- Carries light from lamps on a circuit board to the top of a controller's lid: six menu lamps and one bar. Datum: the lid's ceiling, z up; x from the motor's front face, y from its middle.
- Lid: 2 mm thick. Six holes of 2.5 mm at y = −10.6, x from 8.5 in steps of 5.1 mm. One window 19.5 × 2.2 mm, centred at x 21, y −15.8.
- Board: top at z = −7.35. The lamps need 1.2 mm above it.
- The display should be flush outside and keep out a 1 mm wire.
- It is fitted from inside.
- Indoors, no load but a fingertip.
- 3,000 sets of lights a year.

Seven loose light pipes would mean seven parts to place and glue. One injection-moulded piece in tinted polycarbonate does the job in a single move.

A plate 1.2 mm thick lies against the lid's ceiling and is glued there. From it six pins, 2.2 mm in diameter, and a bar of 19.2 × 1.9 mm rise 2 mm and end flush with the lid. That leaves 0.3 mm of play in each opening, so all seven enter together.

Below the plate the same pins and bar run on down to z = −6.15, which is 1.2 mm above the board and leaves the lamps their room. Every leg tapers 1.5° away from the plate, so the mould parts at the plate's upper face without slides.

The common plate lets a little light pass from one pin to the next. I keep it thin for that reason and accept the rest.

CAD program (build123d, mm):

```python
"""Light guide."""

import functools
import math
from build123d import *

PLUS_X = (1, 0, 0)
UP = (0, 0, 1)
DOWN = (0, 0, -1)
MOTOR_WIDTH = 42.3
MOTOR_TOP = MOTOR_WIDTH / 2
BOX_WALL = 2
SEAM_Z = MOTOR_TOP + 14.2
LID_Z = SEAM_Z + 6
LAMPS, LAMP_Y, LAMP_D = [8.5 + 5.1 * k for k in range(6)], -10.6, 2.5
BAR_X, BAR_Y, BAR_LENGTH, BAR_WIDTH = 21, -15.8, 19.5, 2.2
GUIDE_PLAY = 0.3  # of the light guide in the lid's windows
BOARD_Z = 30.4
BOARD_THICK = 1.6


def tan(degrees):
    return math.tan(math.radians(degrees))


def outline(points, plane=Plane.XY, radius=0):
    """A polygon, rounded all round by radius, or at each point that has a radius as its third number."""
    with BuildSketch(plane) as sketch:
        with BuildLine():
            Polyline(*(point[:2] for point in points), close=True)
        make_face()
        if radius:
            fillet(sketch.vertices(), radius)
        for u, v, corner in (point for point in points if point[2:]):
            fillet(sketch.vertices().sort_by_distance((u, v, 0))[0], corner)
    return sketch.sketch


def turn(points, mode=Mode.ADD, at=(0, 0, 0), along=PLUS_X):
    """Revolves a half section, given as (distance along the axis, diameter) or (distance, diameter, corner radius)."""
    axis = Plane(at, z_dir=along)
    plane = Plane(at, x_dir=along, z_dir=axis.x_dir)
    revolve(outline([(x, d / 2, *corner) for x, d, *corner in points], plane), Axis(at, along), mode=mode)


def post(at, along, d, length, draft=0, mode=Mode.ADD, tip=0):
    """A boss, pin or cored hole that narrows by its draft and is rounded at its tip."""
    end = (length, d - 2 * length * tan(draft))
    turn([(0, 0), (0, d), (*end, tip) if tip else end, (length, 0)], mode, at, along)


@functools.cache
def make_light_guide():
    """z = 0 on the lid's ceiling: a plate with six pins and a bar, each running from its lamp up through the lid."""
    thick, legs = 1.2, LID_Z - BOX_WALL - BOARD_Z - BOARD_THICK - 1.2
    with BuildPart() as guide:
        with BuildSketch():
            with Locations((sum(LAMPS) / len(LAMPS), LAMP_Y)):
                RectangleRounded(LAMPS[-1] - LAMPS[0] + 3.6, 4, 1)
            with Locations((BAR_X, BAR_Y + 1)):
                RectangleRounded(BAR_LENGTH + 2, 6, 1)
        extrude(amount=-thick, taper=2)
        for x in LAMPS:
            post((x, LAMP_Y, 0), UP, LAMP_D - GUIDE_PLAY, BOX_WALL, 1.5)
            post((x, LAMP_Y, -thick), DOWN, LAMP_D - GUIDE_PLAY, legs - thick, 1.5)
        for z, height in ((0, BOX_WALL), (-thick, thick - legs)):
            with BuildSketch(Plane.XY.offset(z)):
                with Locations((BAR_X, BAR_Y)):
                    RectangleRounded(BAR_LENGTH - GUIDE_PLAY, BAR_WIDTH - GUIDE_PLAY, 0.6)
            extrude(amount=height, taper=1.5)
    return guide.part


result = make_light_guide()
```
